One long link of a palletizing robot keeps a crank at the elbow level while the lower arm swings. X runs from the lower pin to the upper, Y to the rear, Z to the right from the link's mid-plane.

- Pins are parallel, 1,200 mm apart.
- Lower end: holds a 52 mm pin over Z = ±25; its flange sits on the left face with four M6 on a 76 mm circle.
- Upper end: houses two taper bearings 40 × 68 × 19 mm with a 2.5 mm circlip between, over Z = ±30; an 80 × 8 mm cap on the right, a 50 × 80 × 8 mm seal on the left.
- At one end of the swing, the arm's round head, radius 168 mm, has its axis at X 799, Y −127, in the link's plane. From Z = 6 to the right, an ear on its rim reaches 204 mm from that axis, midway between +X and +Y. Keep 30 mm clear of both.
- Load: 48 kN along the pin line, at a crash stop.
- The bearings are regreased in place.
- 200 a year.

A straight link would run through the arm's head, whose axis comes within 127 mm of the pin line. The link therefore bows 160 mm to the rear, and passes the head with about 58 mm to spare, and the ear on its rim with about 49 mm.

The bow turns the crash load into bending: 48,000 × 160 = 7.7 million N mm. An I-section, 78 mm deep in the plane of the bow and 44 mm wide with 13 mm walls, has a modulus near 34,000 mm³. Bending and pull give about 250 MPa. Ductile iron yields at 320 MPa; aluminium would need a much deeper beam.

Sand casting forms bow, beam and eyes in one piece. The mould parts along the web, with draft to both sides. Blends of R100 join the flanges to the eyes. Four pads support the casting for machining, with a screw hole through the web beside each, and both bores are finished in one set-up to keep them parallel. Two M6 ports let grease in at one end of the bearing room and out at the other.

The part in CadQuery (millimetres):

```python
"""Rear link."""

from math import atan2, cos, degrees, radians, sin, sqrt, tan
import cadquery as cq

LOWER_ARM = 1200
PITCH = {6: 1}
TIGHT = 0.03
LEAD_IN = 1
DRAFT = 1.5
SLOPE = tan(radians(DRAFT))
TOOLING = 6.6  # holes by which a casting is screwed to the machine's table


class Pivot:
    def __init__(self, od, width, seal, cap, washer, clip, groove, slot, boss):
        self.od = od
        self.width = width
        self.seal = seal
        self.cap = cap  # the seal has this diameter too
        self.washer = washer
        self.clip = clip
        self.groove = groove
        self.slot = slot  # the groove's width, DIN 472
        self.boss = boss  # length of the housing

    @property
    def seat(self):
        return round(self.od - TIGHT, 2)


LINK_PIVOT = Pivot(68, 19, 8, 80, 7, 2.5, 71, 2.65, 60)  # bearings 32008
CAP_DEPTH, CAP_SKIN = 8, 2.5
GREASE_PORT, GREASE_WAY, GREASE_INSET = (6, 9), 3, 4  # a pivot's ports take an M6 nipple: thread and depth; the way on; how far inside the cap or seal
EYE_R = 50
EYE_W = 50
PIN_SEAT = 52
LINK_PIN_PCD = 76
REAR_BOW, REAR_BEAM, REAR_PADS = 160, (78, 44, 13), ((85, 410, 765, 1115), 44)  # beam: depth, width, wall
FLARE_R = 100  # the links' beams blend into their eyes


def polar(r, angle, centre=(0, 0)):
    return centre[0] + r * cos(radians(angle)), centre[1] + r * sin(radians(angle))


PZ = (0, 0, 1)
MZ = (0, 0, -1)


def outline(points, plane="XY", origin=(0, 0, 0)):
    """A closed outline through corners (x, y) or (x, y, radius); the first corner is sharp."""
    wire = cq.Workplane(plane, origin=origin).moveTo(*points[0][:2])
    for before, here, after in zip(points, points[1:], points[2:] + points[:1]):
        if len(here) < 3 or not here[2]:
            wire = wire.lineTo(*here[:2])
            continue
        p = cq.Vector(*here[:2])
        a = (cq.Vector(*before[:2]) - p).normalized()
        b = (cq.Vector(*after[:2]) - p).normalized()
        half = a.getAngle(b) / 2
        leg = here[2] / tan(half)
        start, end = p + a * leg, p + b * leg
        middle = p + (a + b).normalized() * (here[2] / sin(half) - here[2])
        wire = wire.lineTo(start.x, start.y).threePointArc((middle.x, middle.y), (end.x, end.y))
    return wire.close()


def circle_of(pcd, count):
    """Evenly spaced points, straddling the x axis."""
    return [polar(pcd / 2, 180 / count + 360 * k / count) for k in range(count)]


def turned(profile, origin=(0, 0, 0)):
    """Revolves (radius, height[, corner radius]) points about the vertical through the origin."""
    return outline(profile, "XZ").revolve(360, (0, 0), (0, 1)).translate(origin)


def bore(d, face, floor, origin=(0, 0, 0)):
    """A machined seat from its face to its floor, with a lead-in."""
    way = 1 if face > floor else -1
    return turned([(0, floor), (d / 2, floor), (d / 2, face - way * LEAD_IN), (d / 2 + LEAD_IN, face), (0, face)], origin)


def barrel(r, z, centre=(0, 0), edge=0):
    """A round boss from -z to z with draft both ways from the parting."""
    end = r - z * SLOPE
    return turned([(0, -z), (end, -z, edge), (r, 0), (end, z, edge), (0, z)], (*centre, 0))


class Holes:
    """Like holes: their mouths, the way out of them, size and depth. Kinds: plain, tapped (blind)."""
    def __init__(self, at, out, d, depth, kind="plain"):
        self.at = at
        self.out = out
        self.d = d
        self.depth = depth
        self.kind = kind


def on_z(points, z):
    return [(x, y, z) for x, y in points]


def drill(body, *groups):
    for holes in groups:
        for p in holes.at:
            mouth = cq.Plane(origin=p, normal=holes.out)
            body = body.cut(cq.Workplane(mouth).circle(holes.d / 2).extrude(-holes.depth))
            if holes.kind == "tapped":
                pitch = PITCH[holes.d]
                core = cq.Workplane(mouth).circle((holes.d - pitch) / 2).extrude(-holes.depth - 2.5 * pitch)
                body = body.cut(core)
    return body


def clip_depth(pivot):
    """From a housing's capped face to its circlip."""
    return CAP_SKIN + pivot.washer + pivot.width


def clip_groove(pivot, depth, origin):
    """The circlip lies so deep under the origin, against its groove's far flank."""
    x, y, z = origin
    floor = z - depth - pivot.clip
    return cq.Workplane("XY", origin=(x, y, floor)).circle(pivot.groove / 2).extrude(pivot.slot)


def bearing_housing(body, pivot, origin):
    """Cap seat, through bore, circlip groove and seal seat, under the origin."""
    return (
        body
        .cut(bore(pivot.cap, 0, -CAP_DEPTH, origin))
        .cut(bore(pivot.seat, -CAP_DEPTH, -pivot.boss / 2, origin))
        .cut(bore(pivot.cap, -pivot.boss, pivot.seal - pivot.boss, origin))
        .cut(bore(pivot.seat, pivot.seal - pivot.boss, -CAP_DEPTH - 2, origin))
        .cut(clip_groove(pivot, clip_depth(pivot), origin))
    )


def grease_ports(centre, top, radius, angles, pivot):
    """Grease goes in behind the seal, through both bearings, and out under the cap; set screws close the two ports."""
    holes = {}
    for name, angle, depth in zip(("outlet", "inlet"), angles, (CAP_DEPTH + GREASE_INSET, pivot.boss - pivot.seal - GREASE_INSET)):
        at, out = on_z([polar(radius, angle, centre)], top - depth), (*polar(1, angle), 0)
        holes[name] = Holes(at, out, *GREASE_PORT, "tapped")
        holes[f"{name}_way"] = Holes(at, out, GREASE_WAY, radius + 1 - pivot.od / 2)
    return holes


HEAD = (LOWER_ARM, 0)


def beam_section(depth, width, wall):
    """Corners of an I section in Y and Z, with draft from its web."""
    y, z = depth / 2, width / 2
    quarter = [(y - z * SLOPE * 1.5, z, 3), (y - wall + 1, z, 3), (y - wall - 2, wall / 2, 5)]
    half = [(y, 0), *quarter, *((-a, b, r) for a, b, r in reversed(quarter))]
    return half + [(-p[0], -p[1], *p[2:]) for p in half]


def flare(body, beam, centre, heading):
    """Blends between an eye and the two flanges of the beam that leaves it."""
    def blend(side, inset):
        r, y = EYE_R + 0.5 - inset, beam[0] / 2 - 0.5 - 1.5 * inset
        end = sqrt((r + FLARE_R) ** 2 - (y + FLARE_R) ** 2)
        turn = atan2(y + FLARE_R, end)
        start = polar(1, degrees(turn) + 90, polar(r, degrees(turn)))
        points = [(*start, 0), ((r - y * sin(turn)) / cos(turn), y, FLARE_R), (end + 1, y, 0), (end + 1, y - 4, 0), (start[0], y - 4, 0)]
        return [(a, side * b, rounding) for a, b, rounding in points]

    for side in (1, -1):
        for face in (beam[1] / 2 - 2, 2 - beam[1] / 2):
            root = outline(blend(side, 0)).val()
            tip = outline(blend(side, abs(face) * SLOPE), origin=(0, 0, face)).val()
            pad = cq.Workplane(obj=cq.Solid.makeLoft([root, tip], True))
            body = body.union(pad.rotate((0, 0, 0), PZ, heading).translate((*centre, 0)))
    return body


BOW_R = (LOWER_ARM ** 2 / 4 + REAR_BOW ** 2) / (2 * REAR_BOW)


def on_bow(x):
    return x, sqrt(BOW_R ** 2 - (x - LOWER_ARM / 2) ** 2) - BOW_R + REAR_BOW


REAR_GREASE = grease_ports(HEAD, LINK_PIVOT.boss / 2, EYE_R + 1, (255, 75), LINK_PIVOT)
REAR_HOLES = dict(
    **REAR_GREASE,
    tooling=Holes(on_z([on_bow(x) for x in (135, 460, 815, 1065)], REAR_BEAM[2] / 2), PZ, TOOLING, REAR_BEAM[2]),
    pin=Holes(on_z(circle_of(LINK_PIN_PCD, 4), -EYE_W / 2), MZ, 6, 16, "tapped"))


def rear_link_casting():
    """X from the lower pin to the upper, Z from the middle of the web; without its two cores."""
    sweep_angle = degrees(atan2(LOWER_ARM / 2, BOW_R - REAR_BOW))
    hinge = (LOWER_ARM / 2, REAR_BOW - BOW_R)
    casting = (
        outline(beam_section(*REAR_BEAM), "YZ", (LOWER_ARM / 2, REAR_BOW, 0))
        .revolve(2 * sweep_angle - 1.2, (-BOW_R, 0), (-BOW_R, 1))
        .rotate((*hinge, 0), (*hinge, 1), -sweep_angle + 0.6)
    )
    for x in REAR_PADS[0]:
        casting = casting.union(barrel(REAR_PADS[1] / 2 + 1, REAR_BEAM[1] / 2 + 1, on_bow(x), edge=3))
    casting = casting.union(barrel(EYE_R + 1, EYE_W / 2))
    casting = casting.union(barrel(EYE_R + 1, LINK_PIVOT.boss / 2, HEAD))
    casting = flare(casting, REAR_BEAM, (0, 0), sweep_angle - 1.4)
    return flare(casting, REAR_BEAM, HEAD, 181.4 - sweep_angle)


link = rear_link_casting().cut(bore(PIN_SEAT, -EYE_W / 2, EYE_W / 2))
link = bearing_housing(link, LINK_PIVOT, (*HEAD, LINK_PIVOT.boss / 2))
link = drill(link, *REAR_HOLES.values())

result = link
```
